Behind the top of a laser engraver lies a bay with a glass laser tube at 26 kV. Its cover closes the top and the upper rear of that bay, and a technician opens it for service.

Datum: the hinge axis; y to the rear, z up.

- Hinge pins of 5 mm enter from the cover into two fixed lips, 738 mm apart.
- Ahead of the axis is a fixed bridge. Its rear face is at y = -16.3 and its top edge at z = 7.5. The cover's top is flush with it.
- The rear wall's outer face is at y = 63.7, and its upper edge at z = -85.5.
- Two M3 nuts sit in that wall at z = -95.5, 650 mm apart and centred. The cover may open only with a tool.
- An earth lead from the cabinet ends at an M4 stud under the cover's top.
- The cover swings up and forward by 135° until it leans on the bridge's edge, and must stay there by itself.
- Keep above z = -118 at the rear.
- 1,200 a year.

The cover has to close two faces of the bay, so it is one folded sheet: a top 736 wide and a skirt that hangs 109 mm down the rear wall, past the wall's edge to the two lock screws. DC01 of 1 mm keeps it near 1.2 kg. It is laser cut, folded with the deep skirt last, and powder coated.

The skirt's weight decides how far it must open. The centre of mass lies about 43 behind the pins and 23 below them. At 110° it would still be 7 mm behind the axis and the cover would fall shut; at 135° it is 14 mm ahead, so the cover rests on the bridge.

The front edge stands 13.5 ahead of the pins. Its top corner swings on a radius of 15.4, which passes the bridge's face at 16.3. Front and side flanges 17 deep stiffen the top, and the side ones carry the 5.3 mm pin holes. A lip 60 wide and 12 deep at the skirt's foot gives fingers a hold.

Coated sheet and loose pins are no sure earth. So the M4 earth stud, a part of its own that the program leaves out, is welded under the top 16 mm behind the axis before coating, and its thread and seat are kept bare.

The part in FreeCAD (millimetres):

```python
"""Tube cover."""

import math
import FreeCAD as App
import Part
from FreeCAD import Vector

WIDTH, DEPTH = 810, 500
TOP = 325
WALL = 1.5
LID_T = 1
RIM = 36
BRIDGE_END = 420
TUBE_COVER_X = (RIM + 1, WIDTH - RIM - 1)
LID_UP = 7.5
LID_DEEP = 17
TUBE_OPEN, TUBE_NOSE = 135, 13.5  # far enough to stay open with its deep skirt; edge ahead of its pins
TUBE_LIP = (60, 12)  # to lift the tube cover by
TUBE_LOCK_AT = [(x, 222) for x in (RIM + 44, WIDTH - RIM - 44)]
PIN_HOLE = 5.3
RIGHT = Vector(1, 0, 0)
REAR = Vector(0, 1, 0)
CLEAR = {2: 2.4, 3: 3.4, 4: 4.5, 5: 5.5, 8: 9}  # clearance holes; a tapped hole is drawn at the thread's size


def sin(angle):
    return math.sin(math.radians(angle))


def cos(angle):
    return math.cos(math.radians(angle))


def tan(angle):
    return sin(angle) / cos(angle)


def outline(*corners):
    """A closed face through corners (x, y), or (x, y, radius) where they are rounded."""
    points, bends, edges = [Vector(c[0], c[1], 0) for c in corners], [], []
    for k, (corner, point) in enumerate(zip(corners, points)):
        radius = corner[2] if len(corner) > 2 else 0
        if not radius:
            bends.append((point, None, point))
            continue
        back = (points[k - 1] - point).normalize()
        on = (points[(k + 1) % len(points)] - point).normalize()
        half = math.degrees(back.getAngle(on)) / 2
        reach = radius / tan(half)
        middle = point + (back + on).normalize() * (radius / sin(half) - radius)
        bends.append((point + back * reach, middle, point + on * reach))
    for k, (first, middle, last) in enumerate(bends):
        before = bends[k - 1][2]
        if (first - before).Length > 1e-6:
            edges.append(Part.makeLine(before, first))
        if middle is not None:
            edges.append(Part.Arc(first, middle, last).toShape())
    return Part.Face(Part.Wire(edges))


def strip(t, *corners):
    """Section of a bent sheet, t thick to the left of the corners. The inside radius is t."""
    points = [Vector(c[0], c[1], 0) for c in corners]
    ways = [(b - a).normalize() for a, b in zip(points, points[1:])]
    near, far = [], []
    for point, a, b in zip(points, ways[:1] + ways, ways + ways[-1:]):
        turn = a.cross(b).z
        other = point + Vector(-a.y - b.y, a.x + b.x, 0) * (t / (1 + a.dot(b)))
        radii = (0, 0) if abs(turn) < 1e-9 else (2 * t, t) if turn > 0 else (t, 2 * t)
        near.append((point.x, point.y, radii[0]))
        far.append((other.x, other.y, radii[1]))
    return outline(*near, *far[::-1])


def span(x0, x1, y0, y1, r=0):
    return outline((x0, y0, r), (x1, y0, r), (x1, y1, r), (x0, y1, r))


def pad(axis, start, end, sketch):
    """Extrudes a sketch along an axis from start to end. It is drawn in y-z or x-z."""
    way, turn = {
        "x": (RIGHT, App.Rotation(Vector(1, 1, 1), 120)),
        "y": (REAR, App.Rotation(Vector(1, 0, 0), 90)),
    }[axis]
    face = sketch.copy()
    face.Placement = App.Placement(way * start, turn)
    return face.extrude(way * (end - start))


def pin_offset(slope, opening):
    """How far from the bridge's face and under its top a lid's pins lie, so that the open lid leans on the bridge's edge."""
    lean, edge = opening - 90 - slope, 2 * WALL
    reach = LID_UP + edge - edge * cos(lean) - edge * sin(lean) + LID_UP * sin(lean) / cos(slope)
    away = reach / (cos(lean) - sin(lean) * tan(slope))
    return away, (LID_UP + away * sin(slope)) / cos(slope)


TUBE_PIN_Y, TUBE_PIN_Z = BRIDGE_END + pin_offset(0, TUBE_OPEN)[0], TOP - LID_UP


def side_flanges(left, right, start, end, cheek):
    """Folds both sides of a lid down; the cheek is a flange's outline."""
    parts = [pad("y", start, end, strip(LID_T, (right, LID_UP - 4), (right, LID_UP), (left, LID_UP), (left, LID_UP - 4)))]
    for x in (left, right - LID_T):
        hole = Part.makeCylinder(PIN_HOLE / 2, LID_T + 2, Vector(x - 1, 0, 0), RIGHT)
        parts.append(pad("x", x, x + LID_T, cheek).cut(hole))
    return parts


(left, right), low, fold = TUBE_COVER_X, LID_UP - LID_DEEP, 2 * LID_T
back, start = DEPTH + LID_T - TUBE_PIN_Y, fold + 1 - TUBE_NOSE
end, lock = back - 5, TUBE_LOCK_AT[0][1] - TUBE_PIN_Z
cheek = outline((1 - TUBE_NOSE, low, 1), (end, low, 1), (end, LID_UP - fold), (start, LID_UP - fold), (start, LID_UP - fold - 1), (1 - TUBE_NOSE, LID_UP - fold - 1))

cover = pad("x", left + fold + 1, right - fold - 1, strip(LID_T, (back, lock - 6), (back, LID_UP), (-TUBE_NOSE, LID_UP), (-TUBE_NOSE, low)))
plate = pad("y", back - LID_T, back, span(left, right, lock - 6, LID_UP - 5, 2))
lip = pad("x", (WIDTH - TUBE_LIP[0]) / 2, (WIDTH + TUBE_LIP[0]) / 2, strip(LID_T, (back + TUBE_LIP[1], lock - 11), (back, lock - 11), (back, lock)))
for piece in [plate, lip] + side_flanges(left, right, start, end, cheek):
    cover = cover.fuse(piece).removeSplitter()
for x, z in TUBE_LOCK_AT:
    cover = cover.cut(Part.makeCylinder(CLEAR[3] / 2, LID_T + 2, Vector(x, back - LID_T - 1, z - TUBE_PIN_Z), REAR))

result = cover.removeSplitter()
Part.show(result)
```
